At the outer end of each carbon arm of a drone, a two-part clamp grips the tube and carries two motors. The tube alone would crush. Design the piece that supports it from inside.

- Tube: 80 outside, 76 inside.
- The clamp is 90 long with an 80 bore, and its outer face is flush with the end of the finished arm. Four M5 screws close it.
- A 4 mm dowel on top, 5 from that end, must fix the clamp's angle on the arm.
- Up to 954 N of thrust and 40 N m about the vertical act at the clamp's middle.
- Six power and signal cables leave through the end and turn back sharply there.
- Rain and salt air. Quantity: 240 a year.

Support is needed under the whole clamp, and the dowel needs metal to sit in. One turned sleeve does both. Its 80 mm head forms the last 11 mm of the arm, and an 80 mm spigot goes into the tube. Together they reach 91 mm in, just past the clamp's 90, so no part of the tube is squeezed unsupported.

The spigot is 75.6 across, which leaves 0.2 all round for glue. The dowel's hole is reamed to 3.98 through the 5 mm wall of the head, so the carbon isn't drilled at all.

The bore is 70, to leave the cables as much room as possible, and its outer edge has a 1 mm chamfer where they turn back.

Thrust and torque are small for this section, so 6061-T6 is enough. Bare, it would corrode against the carbon in salt air, so the sleeve is anodised, and the glue also covers the shoulder where the tube's cut end meets the head. I choose tube stock with the right bore, so that only the outside and the ends are turned.

The model, in build123d:

```python
"""Tip liner, standing on the arm's outer end: z runs into the arm, and +y is the arm's top."""

from build123d import *

LEAD_IN = 0.5
GLUE = 0.2
DOWEL_D, DOWEL_PRESS = 4, 0.02  # ISO 2338 m6, pressed into a reamed hole
DOWEL_HOLE = DOWEL_D - DOWEL_PRESS
TUBE_D = 80
TUBE_BORE = 76
LINER_D, LINER_BORE = TUBE_BORE - 2 * GLUE, 70
TIP_HEAD = 11
TIP_BOND = 80
BRACKET_L = 90
TIP_DOWEL = 40
LOW = (Align.CENTER, Align.CENTER, Align.MIN)


def facing(point, way):
    return Plane(point, z_dir=way).location


def turned(outline):
    """A piece turned about z from its (radius, z) outline."""
    with BuildPart(mode=Mode.PRIVATE) as part:
        with BuildSketch(Plane.XZ):
            Polygon(*outline, align=None)
        revolve(axis=Axis.Z)
    return part.part


def liner_outline(head, bond, head_d):
    bore, seat, out = LINER_BORE / 2, LINER_D / 2, head_d / 2
    return [(bore + 1, 0), (out - 1, 0), (out, 1), (out, head), (seat, head), (seat, head + bond - 1), (seat - 1, head + bond),
            (bore + LEAD_IN, head + bond), (bore, head + bond - LEAD_IN), (bore, 1)]


with BuildPart() as liner:
    add(turned(liner_outline(TIP_HEAD, TIP_BOND, TUBE_D)))
    with Locations(facing((0, 0, BRACKET_L / 2 - TIP_DOWEL), (0, 1, 0))):
        Cylinder(DOWEL_HOLE / 2, TUBE_D, align=LOW, mode=Mode.SUBTRACT)

result = liner.part
```
